To shut off paste, an air cylinder squeezes a silicone hose against a flat anvil. Design the piece on the cylinder's rod that presses the hose.

Take the cylinder's front face and rod axis as datum. The hose is 16 mm outside with a 12 mm bore. It crosses the rod axis at right angles, and its near side is 18 mm from the face. The anvil, 28 mm wide, touches its far side at 34 mm. The rod moves 15 mm, cannot turn, and ends in an M5 thread with a lock nut 2.5 mm thick. Retracted, the thread reaches from 0.5 to 9.8 mm in front of the face. At full stroke 3.2 mm must remain between your piece and the anvil, and the fitter must be able to set that. Retracted, the piece should not squeeze the hose.

The platform above is 20 mm from the axis. The force is 120 N, 140 N at most. The hose must not be cut. 5 a year.

Pressed flat, the hose is about half its circumference wide, π × 16 / 2 = 25 mm. I make the nose 28 mm wide, the same as the anvil, so no edge of the hose stays open.

The force should fall on a narrow line, but without a sharp edge. The nose is 14 mm high at the rod and tapers over its last 4 mm to a tip 4 mm high, rounded to 2 mm radius. It is a plain profile, milled from 6061 and tumbled smooth.

It is 11 mm long. With the 3.2 mm gap set at full stroke, the tip retracts to 15.8 mm from the cylinder's face, 2.2 mm short of the hose. Behind it there is still room for the lock nut.

The M5 thread is 6 mm deep and the rod enters about 5 mm. The fitter turns the nose on the thread to set the gap, half a turn being 0.4 mm, and locks it with the nut.

CAD program (build123d, mm):

```python
"""Pinch nose. x = 0 is its back, 4.8 mm from the cylinder's face when retracted.

x points to the anvil and y up along the hose; the rod axis lies at y = 0, z = 14.
"""

from build123d import *

CORE = {3: 2.5, 4: 3.3, 5: 4.2, 6: 5, 8: 6.8}
PITCH = {3: 0.5, 4: 0.7, 5: 0.8, 6: 1, 8: 1.25}
NOSE_L, NOSE_W, NOSE_H, NOSE_TIP, NOSE_THREAD = 11, 28, 14, 4, 6
DOWN = (Align.CENTER, Align.CENTER, Align.MAX)


def hole(d, depth):
    """A flat-bottomed hole down from each current location."""
    Cylinder(d / 2, depth, align=DOWN, mode=Mode.SUBTRACT)


def tapped(m, depth):
    """A blind thread, drilled three pitches deeper."""
    hole(m, depth)
    hole(CORE[m], depth + 3 * PITCH[m])


def facing(point, normal):
    return Location(Plane(point, z_dir=normal))


def section(*corners):
    """Half a turned section in the XZ plane from (r, z) or (r, z, fillet) corners."""
    with BuildSketch() as s:
        Polygon(*[c[:2] for c in corners], align=None)
        for r, z, radius in (c for c in corners if len(c) == 3):
            fillet(s.vertices().sort_by_distance((r, z, 0))[0], radius)
    return Plane.XZ * s.sketch.face()


def outline(*corners):
    """A flat outline from (x, y) or (x, y, fillet) corners."""
    face = Plane.XZ.location.inverse() * section(*corners)
    return face if face.normal_at().Z > 0 else -face


def nose_outline():
    h, tip = NOSE_H / 2, NOSE_TIP / 2
    return outline((0, -h, 0.5), (NOSE_L - 4, -h, 1), (NOSE_L, -tip, 2), (NOSE_L, tip, 2), (NOSE_L - 4, h, 1), (0, h, 0.5))


with BuildPart() as p:
    extrude(nose_outline(), NOSE_W)
    with Locations(facing((0, 0, NOSE_W / 2), (-1, 0, 0))):
        tapped(5, NOSE_THREAD)

result = p.part
```
